A 14 mm air piston drives a sliding plunger through this part, which is pushed with 123 N, pulled with 100 N and jerked by 1.1 kN of tension at every outward stop. Measured rearward from the front wall of the plunger's T-slot, that slot is 2.5 mm long and 6.9 mm wide, then come lips 2.5 mm thick with a 3.6 mm gap and 0.8 mm root radii; a 6 mm lip seal and a 6.1 mm bush follow, and at 32 mm a shoulder must carry a 1.7 mm disc with a 4.3 mm hole, then a piston with a 4.2 mm centring bore 2.2 mm deep and an M4 thread ending 10.05 mm from its front. It enters through the seal from the rear, must be held against turning while the piston is tightened to 1.8 N m, and is needed 4,000 times a year.

The front end has to pass a 6 mm seal and then hold in a T-slot, so the head is 5.9 mm across with coned edges. At 2.4 mm thick it floats 0.1 mm in the slot. Behind it two flats, 3 mm apart, fit the lips' gap with 0.3 mm each side, and a slotted plate holds the rod there during tightening. The neck keeps 14 mm², so 1.1 kN means 78 MPa before notch effects; 0.3 mm radii soften its corners.

The sealing length is ground to 5.98 mm. A 4.18 mm pilot centres the piston, and the M4 thread behind it starts from a relief 3 mm in diameter with rounded corners. Tightening gives about 1,800 / (0.2 × 4) = 2,250 N, or 318 MPa in the relief. That clamp stays above the stop load.

I turn both ends from 420 bar, mill the flats, then harden and temper for toughness before grinding. The stud is 11.5 mm long and ends just inside the piston.

The model, in CadQuery:

```python
"""Piston rod."""

from math import radians, tan
import cadquery as cq

stroke = 20
reach_in = 21
reach_out = reach_in + stroke
plunger_l = 56.5
tee_lip = 2.5
tee_head_l = 2.5
rod_d = 6
floor_y = 42.5
lead_angle = 30
pilot_d = 4.2
rod_fit = 0.02  # taken off the rod and off its pilot
head_d, head_face_d, head_l, head_break = 5.9, 4, tee_head_l - 0.1, 0.3  # passes the rod seal both ways and clears the lips' roots
neck_d, neck_l = 5, 3.2
neck_af, neck_r = 3, 0.3  # two flats: they take the T-slot, and a slotted plate while the piston is tightened
stud_d = 4
stud_l = 11.5
stud_pilot = 3.5
relief_d, relief_w, relief_r = 3, 1.5, 0.5
rod_y = plunger_l - reach_out - tee_lip - tee_head_l
rod_l = floor_y - rod_y
lead_slope = tan(radians(lead_angle))

r, head, neck, pilot = (rod_d - rod_fit) / 2, head_d / 2, neck_d / 2, (pilot_d - rod_fit) / 2
neck_end, relief, end = head_l + neck_l, rod_l + stud_pilot, rod_l + stud_l

rod = (
    cq.Workplane("XZ")
    .moveTo(0, 0)
    .lineTo(head_face_d / 2, 0)
    .lineTo(head, (head - head_face_d / 2) / lead_slope)
    .lineTo(head, head_l - head_break / lead_slope)
    .lineTo(head - head_break, head_l)
    .lineTo(neck, head_l)
    .lineTo(neck, neck_end)
    .lineTo(r, neck_end + (r - neck) / lead_slope)
    .lineTo(r, rod_l)
    .lineTo(pilot, rod_l)
    .lineTo(pilot, relief)
    .lineTo(relief_d / 2 + relief_r, relief)
    .tangentArcPoint((relief_d / 2, relief + relief_r), relative=False)
    .lineTo(relief_d / 2, relief + relief_w - relief_r)
    .tangentArcPoint((stud_d / 2, relief + relief_w), relative=False)
    .lineTo(stud_d / 2, end - (stud_d - relief_d) / 2)
    .lineTo(relief_d / 2, end)
    .lineTo(0, end)
    .close()
    .revolve(360, (0, 0, 0), (0, 1, 0))
)

flats = (
    cq.Workplane("XZ", origin=(0, 0, head_l + neck_l / 2))
    .pushPoints([(-(neck_af + rod_d) / 2, 0), ((neck_af + rod_d) / 2, 0)])
    .rect(rod_d, neck_l)
    .extrude(rod_d, both=True)
    .edges("|Y")
    .fillet(neck_r)
)

result = rod.cut(flats)
```
